- Closes the battery opening in a robot's connector plate and carries the back-up board, so that cells can be changed while the plugs beside it stay in.
- Opening: 74 x 76 mm (width x height), its corners rounded to 4 mm, in a plate 4 mm thick. Four M4 threads around it at 82 x 60 mm, on the same centre.
- Board: 70 x 72 mm, four holes at 62 x 64 mm, held 8 mm behind the cover's outer face on M3 press-in standoffs with a Ø4.2 shank.
- Neighbouring plugs and fittings leave a field of 97 x 99 mm, centred on the opening.
- Carries only the board and two AA cells. Dusty hall, indoors.
- 200 a year.

The board has to come out with the cover, so the cover is simply a flat plate that laps the opening and holds the standoffs. It is cut by laser from 2 mm S235, with no bends and no tooling.

At 92 x 94 mm it laps the opening by 9 mm on every side and still stays inside the free field. The four screw holes are 4.5 mm, which gives the M4 screws some play while the board finds its way in. The board itself passes the opening with 2 mm to spare along each side and 1.2 mm at its square corners, where the opening is rounded.

The four standoff holes are reamed to 4.2 mm after cutting, because a press fit needs a truer hole than the laser leaves. The corners are rounded to 4 mm.

CAD program (FreeCAD, mm):

```python
"""Battery cover. It carries the board, so that the cells come out while the sockets stay shut"""

import FreeCAD as App
import Part
from FreeCAD import Vector


def grid(dx, dy, x=0, y=0):
    return [(x + sx * dx / 2, y + sy * dy / 2) for sx in (-1, 1) for sy in (-1, 1)]


CLEAR = {3: 3.4, 4: 4.5, 5: 5.5, 6: 6.6, 8: 9, 10: 11, 12: 13.5}
BOARD_HOLES = grid(62, 64)
BATTERY_COVER = (92, 94, 2)
BATTERY_COVER_SCREWS = grid(82, 60)
STANDOFF_D = 4.2


def oblong(x, y, long, wide, thick, radius):
    """A plate centred on (x, y), from z = 0 up, with its upright edges rounded."""
    plate = Part.makeBox(long, wide, thick, Vector(x - long / 2, y - wide / 2, 0))
    upright = [e for e in plate.Edges if e.BoundBox.ZLength > thick / 2]
    return plate.makeFillet(radius, upright)


def holes(points, diameter, start, end):
    """Round holes, as cylinders to cut, between two heights."""
    return [Part.makeCylinder(diameter / 2, abs(end - start), Vector(x, y, min(start, end))) for x, y in points]


wide, high, thick = BATTERY_COVER
lid = oblong(0, 0, wide, high, thick, 4)
lid = lid.cut(holes(BATTERY_COVER_SCREWS, CLEAR[4], 0, thick))
lid = lid.cut(holes(BOARD_HOLES, STANDOFF_D, 0, thick))

result = lid
Part.show(result)
```
